Each finger of a prosthetic hand is driven at its knuckle by a worm gearbox in a split housing; this is the half that receives the closing screws, 480 a year. The datum is the knuckle's axis. The output shaft runs on it in 10 mm bearings, with a wheel 15 mm across. The worm lies 10 mm below, in 9 mm bearings, and pushes backward with up to 371 N through a 9 mm thrust bearing that ends 12.1 mm behind the axis. When a load bends the finger shut, the worm pushes forward as hard, on a steel thrust plate 6 mm across and 1 mm thick that ends 9.1 mm ahead of the axis. The motor, 12 mm wide, 10 high and 34 long, starts at 13.3 mm. The finger's fork leaves 14.4 mm between its cheeks. A 2 mm link pin sits 11.1 mm out, 12 degrees above forward, and its 2.5 mm link swings there. The rear end slides into a tunnel 14.6 mm wide, whose roof falls by 6.5 degrees from 36 mm behind the axis, and pivots on a 3 mm pin, 32 mm back, or 26 mm for the little finger. It sees damp and knocks.

The rooms for wheel, worm, bearings and motor cross each other inside a small outside, which powder printing in PA12 makes in one go. Split on the middle plane, each half is 7 mm deep, and everything is laid in from the side.

Behind the thrust bearing stands a 1.2 mm web, backed by the motor's face. Over both halves the 371 N press it with 371 / 47 mm2 = 8 N/mm2. At the other end the thrust plate presses its seat with 371 / 28 mm2 = 13 N/mm2, with solid material behind it. PA12 yields at about 45 N/mm2 and bears both. Beside the motor the wall is just under 1 mm, all that the tunnel's width leaves.

Three 1.3 mm pilot holes, 4.3 mm deep, take thread-forming screws: two by the gear room and one near the motor. A slot lets the link swing, and its pin's bore is reamed.

The stem has rounded corners, and its top falls by 6.5 degrees toward the end. Both pivot holes are always there, so one part serves all four fingers. A notch in the tail takes the motor's lead while the stem is pushed into its tunnel.

The part in FreeCAD (millimetres):

```python
"""Knuckle case."""

import math
import FreeCAD as App
import Part
from FreeCAD import Vector

MODULE = 0.5
TEETH = 28
WORM_PITCH_D = 6
CENTRES = (MODULE * TEETH + WORM_PITCH_D) / 2
WORM_D = WORM_PITCH_D + 2 * MODULE
WORM_BEARING = (4, 9, 2.5)
HUB_BEARING = (6, 10, 3)
WORM_SHOULDER = 5.4
THRUST_BEARING = (4, 9, 4)
THRUST_WASHER = 1.2
WORM_SHIM = (6, 0.2)
THRUST_PLATE = (6, 1)
THRUST_FACE = WORM_SHOULDER + WORM_BEARING[2] + WORM_SHIM[1]
MOTOR_D = 12
MOTOR_FLATS = 10
MOTOR_FACE = -13.3
MOTOR_LONG = 34
HOUSING_HALF, CHAMBER_HALF, CHAMBER_R, STEM_TOP, STEM_BOTTOM, STEM_CORNER, STEM_WALL, STEM_CHAMFER = 7, 4.5, 7.7, -2.4, -16.3, 3.4, 1, 0.7
KNUCKLE_PROFILE = ((0, 0, 10.3), (-13, 0.2, 2.8), (-9, -11.3, 5), (4.1, -4.4, 13.4))
KNUCKLE_SCREWS = ((13.8, -6), (3.2, -15.7), (-12.5, 0))
SCREW_SEAT = -2.6
PT_PILOT = 1.3
PT_CLEAR = 1.8
PT_HEAD = 3
LEAD_D = 1.1
PIN_D = 2
REAM_OVER = 0.03
ANCHOR_DEPTH = 5.7
LEAD_WINDOW = (5.5, 2 * LEAD_D + 0.4, 4)
FINGERS = {"index": ((117.5, 20, 10.5), 1, "long", 31.5, 4), "middle": ((118, 1.5, 9), -2, "long", 32, 3),
           "ring": ((114.5, -17, 7.5), -5, "long", 30.5, -3), "little": ((106.5, -35.5, 7), -8, "short", 34, -4)}
SPLAY_PIVOT = {f: -26 if f == "little" else -32 for f in FINGERS}  # along the stem
SPLAY_PIN, SPLAY_FOOT = (3, 6), STEM_TOP - 1.7
TAPER_X, TAPER_ANGLE = -36, 6.5  # the stem's top falls toward its end
ANCHOR = (11.1, 12)
LINK_THICK, LINK_EYE, LINK_WAIST = 2.5, 2.1, 2.8


def sin(degrees):
    return math.sin(math.radians(degrees))


def cos(degrees):
    return math.cos(math.radians(degrees))


def polar(r, degrees):
    return r * cos(degrees), r * sin(degrees)


def belt(*circles):
    """The face inside a belt that runs anticlockwise round circles (x, z, radius)."""
    pairs = list(zip(circles, circles[1:] + circles[:1]))
    ways = [math.degrees(math.atan2(b[1] - a[1], b[0] - a[0]) - math.acos((a[2] - b[2]) / math.dist(a[:2], b[:2]))) for a, b in pairs]

    def on(c, way):
        return Vector(c[0] + c[2] * cos(way), 0, c[1] + c[2] * sin(way))

    edges = []
    for (a, b), way, following in zip(pairs, ways, ways[1:] + ways[:1]):
        middle = way + (following - way) % 360 / 2
        edges.append(Part.LineSegment(on(a, way), on(b, way)).toShape())
        edges.append(Part.Arc(on(b, way), on(b, middle), on(b, following)).toShape())
    return Part.Face(Part.Wire(edges))


def across(face, y0, y1):
    """A side view (X, Z) extruded along Y."""
    return face.translated(Vector(0, y0, 0)).extrude(Vector(0, y1 - y0, 0))


def rod(d, start, end):
    way = Vector(*end) - Vector(*start)
    return Part.makeCylinder(d / 2, way.Length, Vector(*start), way)


def stem_end(motor):
    return MOTOR_FACE - motor - STEM_WALL


def motor_section(x0, x1, play=0):
    """The flatted round of the motor, from x0 to x1."""
    width, height = 2 * MOTOR_D, MOTOR_FLATS + 2 * play
    flats = Part.makeBox(x1 - x0, width, height, Vector(x0, -width / 2, -CENTRES - height / 2))
    return rod(MOTOR_D + 2 * play, (x0, 0, -CENTRES), (x1, 0, -CENTRES)).common(flats)


def housing_outside(profile, motor):
    """The gear case with the stem in which the motor lies."""
    half, end = HOUSING_HALF, stem_end(motor)
    outside = across(belt(*profile), -half, half)
    outside = outside.makeFillet(3.2, [e for e in outside.Edges if abs(e.CenterOfMass.y) > 1])
    stem = Part.makeBox(profile[2][0] - end, 2 * half, STEM_TOP - STEM_BOTTOM, Vector(end, -half, STEM_BOTTOM))
    stem = stem.makeFillet(STEM_CORNER, [e for e in stem.Edges if e.BoundBox.XLength > 1])
    stem = stem.makeChamfer(STEM_CHAMFER, [e for e in stem.Edges if e.BoundBox.XMax < end + 0.1])
    return outside.fuse(stem).removeSplitter()


def housing(profile, motor, screws, lead_side):
    """Both halves as one, with the rooms for wheel, worm, bearings and motor. The motor's lead comes out below (-1), behind (0) or above (1)."""
    rear, bearing_end, thrust_end = MOTOR_FACE - motor, WORM_SHOULDER + WORM_BEARING[2], THRUST_FACE + THRUST_BEARING[2]
    case = housing_outside(profile, motor)
    rooms = [rod(2 * CHAMBER_R, (0, -CHAMBER_HALF, 0), (0, CHAMBER_HALF, 0)),
             rod(HUB_BEARING[1], (0, -10, 0), (0, 10, 0))]
    for d, x0, x1 in ((WORM_D + 0.7, -WORM_SHOULDER, WORM_SHOULDER), (WORM_BEARING[1], -thrust_end, 0.3 - WORM_SHOULDER), (WORM_BEARING[1], WORM_SHOULDER - 0.3, THRUST_FACE),
                      (THRUST_BEARING[1] + 0.5, THRUST_WASHER - thrust_end, -bearing_end), (THRUST_BEARING[0] + 0.6, MOTOR_FACE, 0), (THRUST_PLATE[0] + 0.2, 0, THRUST_FACE + THRUST_PLATE[1])):
        rooms.append(rod(d, (x0, 0, -CENTRES), (x1, 0, -CENTRES)))
    rooms.append(motor_section(rear - 0.05, MOTOR_FACE, 0.04))
    length, width, height = LEAD_WINDOW
    x, z = (rear + 3.4, -CENTRES + lead_side * 6.5) if lead_side else (rear, -CENTRES)
    rooms.append(Part.makeBox(length, width, height, Vector(x - length / 2, -width / 2, z - height / 2)))
    for x, z in screws:
        rooms.append(rod(PT_HEAD + 0.3, (x, -10, z), (x, SCREW_SEAT, z)))
        rooms.append(rod(PT_CLEAR, (x, -10, z), (x, 0, z)))
        rooms.append(rod(PT_PILOT, (x, -1, z), (x, 4.3, z)))
    for room in rooms:
        case = case.cut(room)
    return case.removeSplitter()


def link_room(pin, first, last):
    """The slot in which the link swings about one of its pins, between two angles."""
    half = LINK_THICK / 2 + 0.2
    swing = belt(*((*at, LINK_WAIST / 2 + 0.2) for at in ((0, 0), polar(16, first), polar(16, (first + last) / 2), polar(16, last))))
    eye = belt((0, 0, LINK_EYE + 0.25), *((*polar(3.4, angle), LINK_WAIST / 2) for angle in (first, last)))
    room = across(swing, -half, half).fuse(across(eye, -half, half)).removeSplitter()
    x, z = polar(*pin)
    return room.translated(Vector(x, 0, z))


def stem_taper():
    """The wedge that a finger's stem leaves to the falling roof of its tunnel."""
    end, top = stem_end(MOTOR_LONG) - 1, STEM_TOP
    corners = ((end, top - (TAPER_X - end) * math.tan(math.radians(TAPER_ANGLE))), (TAPER_X, top), (TAPER_X, top + 1), (end, top + 1))
    points = [Vector(x, 0, z) for x, z in corners]
    return across(Part.Face(Part.makePolygon(points + points[:1])), -10, 10)


def knuckle_housing():
    x, z = polar(*ANCHOR)
    case = housing(KNUCKLE_PROFILE, MOTOR_LONG, KNUCKLE_SCREWS, -1)
    case = case.cut(stem_taper())
    # the lead lies back in this notch while the stem goes through its tunnel
    length, width, height = LEAD_WINDOW
    case = case.cut(Part.makeBox(length, width, height, Vector(stem_end(MOTOR_LONG) - length / 2, -width / 2, -CENTRES - MOTOR_FLATS / 2 - height)))
    case = case.cut(link_room(ANCHOR, 8, 130))
    case = case.cut(rod(PIN_D + REAM_OVER, (x, -ANCHOR_DEPTH, z), (x, ANCHOR_DEPTH, z)))
    for pivot in sorted(set(SPLAY_PIVOT.values())):
        case = case.cut(rod(SPLAY_PIN[0] + 0.2, (pivot, 0, SPLAY_FOOT), (pivot, 0, 0)))
    return case.removeSplitter()


whole = knuckle_housing()
side = 1

half = whole.common(Part.makeBox(100, 20, 60, Vector(-60, -20 if side < 0 else 0, -30)))

result = half.removeSplitter()
Part.show(result)
```
